- One of four holders for the bronze liners on which a press platen runs up and down its columns.
- Datum: the platen's underside, z = 0, up positive. The platen is 50 mm thick, with an 86 mm bore at each column.
- Column: 70 mm. Bought liner: 70 mm bore, 75 mm outside with 0.06 mm of press, 80 mm long, to sit from z = -15 to 65. It has two opposite 6 mm grease holes at z = 34.
- A ring nut M85 x 2 bears on the platen's top. Its inner step is at z = 66, and a column wiper 4.5 mm high lies under its lip at z = 70 and needs a seat below.
- Grease comes through a 5 mm drilling at z = 34, a quarter turn away from the liner's holes.
- Travel 165 mm at up to 70 mm/s, 8 times a minute, in chlorine dust.
- Room below the platen: 84 mm at the lowest point.
- 240 a year.

An 80 mm liner has to be held in a 50 mm platen, so the bush reaches out at both sides. I turn it from C45, since the bought liner provides the sliding face and the body only needs a sound thread and seat. Seat, shoulder, thread and liner bore are cut in one chucking, which keeps the liner true to the platen's bore.

The 96 mm head bears under the platen, and the ring nut pulls it up from above. Inside the head a 5 mm lip, bored 71 mm, stops the liner at z = -15 and clears the column by 0.5 mm a side. The seat is 85.95 mm in the 86 mm bore.

The upper end stops at z = 65.5. That is 0.5 mm short of the nut's step, so the nut clamps the platen and not the bush's end, and the wiper gets its 4.5 mm.

Grease arrives a quarter turn from the liner's holes. A groove 6 mm wide leads it round to two 4 mm holes through the wall.

CAD program (CadQuery, mm):

```python
"""Upper bush. Grease runs from the nipple round its groove, and through two holes to the liner."""

import cadquery as cq

SEAT_PLAY = 0.05
COLUMN_D = 70
PLATEN_T = 50
BUSH_SEAT_D = 86
BUSH_THREAD = (85, 2)
BUSH_HEAD_D = 96
BUSH_HEAD_H = 20
RING_NUT_H = 22
NIPPLE_Z = 34
BUSH_SEAT_H = 43
BUSH_GREASE_HOLES = (NIPPLE_Z, 4, 7, 2)
RING_NUT_LIP = 6
LINER_D = 75
LINER_Z = -15
BUSH_TOP = PLATEN_T + RING_NUT_H - RING_NUT_LIP - 0.5


def screw_end(thread, tip, shoulder):
    """The outline of an outside thread, from its chamfered tip to the end of its relief (DIN 76)."""
    (d, pitch), way = thread, 1 if shoulder > tip else -1
    neck = round(d - 1.5 * pitch, 1)
    slope, relief = way * (d - neck) / 2, shoulder - way * 2 * pitch
    return [(neck, tip), (d, tip + slope), (d, relief - slope), (neck, relief), (neck, shoulder)]


def turned(profile):
    """Revolves (diameter, height) points about z."""
    points = [(d / 2, z) for d, z in profile]
    return cq.Workplane("XZ").polyline(points).close().revolve(360, (0, 0, 0), (0, 1, 0))


def ring(inner, outer, z, height):
    return cq.Workplane("XY", origin=(0, 0, z)).circle(outer / 2).circle(inner / 2).extrude(height)


seat = BUSH_SEAT_D - SEAT_PLAY
part = turned([
    (LINER_D, BUSH_TOP - 2), (LINER_D + 1, BUSH_TOP),
    *screw_end(BUSH_THREAD, BUSH_TOP, BUSH_SEAT_H),
    (seat - 1, BUSH_SEAT_H), (seat, BUSH_SEAT_H - 2), (seat, 0), (BUSH_HEAD_D, 0),
    (BUSH_HEAD_D, 8 - BUSH_HEAD_H), (BUSH_HEAD_D - 14, -BUSH_HEAD_H),
    (COLUMN_D + 1, -BUSH_HEAD_H), (COLUMN_D + 1, LINER_Z), (LINER_D, LINER_Z),
])
part = part.cut(ring(BUSH_SEAT_D - 3, BUSH_SEAT_D, NIPPLE_Z - 3, 6))

z, d, depth, count = BUSH_GREASE_HOLES
grease_hole = (
    cq.Workplane("YZ", origin=(BUSH_SEAT_D / 2 - depth, 0, z))
    .circle(d / 2)
    .extrude(depth)
)
for k in range(count):
    part = part.cut(grease_hole.rotate((0, 0, 0), (0, 0, 1), k * 360 / count))

result = part
```
